- Lets a bolt be fully tightened through a mower's hollow bumper without flattening it.
- Bumper: box tube, 20 mm deep and 50 mm high with 2 mm walls. Datum: its rear face, which lies on the frame.
- An M8 bolt enters from the front through a 9 mm hole and screws into the frame. The rear wall will be opened to let this part in.
- Bolts stand in pairs, 13.5 mm above and below the tube's middle.
- Clamping force: 17 kN, to be held through knocks against posts and trees.
- Outdoors; water can enter the tube.
- 2,400 a year.

The bolt's force should reach the frame through solid steel. So the sleeve goes in through the rear wall, stands against the inside of the front wall and ends flush with the rear face. That makes it 20 − 2 = 18 mm long. The bolt then clamps only the 2 mm front wall and the sleeve, and the tube's hollow depth carries none of the load.

A bore of 9 mm passes the M8 bolt. With an outside diameter of 14 mm the ring has an area of 90 mm², and 17 kN gives 188 MPa against a yield of 235 for S235. At 12 mm the area would be 49 mm² and the sleeve would yield. At 14 mm it also clears the tube's upper and lower walls by 2.5 mm.

The shape is a plain ring, so I face it and part it off from tube, which saves drilling. Zinc plating protects it where water stands in the bumper.

The part in CadQuery (millimetres):

```python
"""Crush sleeve."""

import cadquery as cq

CLEAR = {3: 3.4, 4: 4.5, 5: 5.5, 6: 6.6, 8: 9, 10: 11, 12: 13}  # clearance holes
TUBE_WALL = 2
BUMPER_W = 20
CRUSH_D = 14
CRUSH_L = BUMPER_W - TUBE_WALL

outside = CRUSH_D
bore = CLEAR[8]
length = CRUSH_L

spacer = cq.Workplane("XY").circle(outside / 2).circle(bore / 2).extrude(length)

result = spacer
```
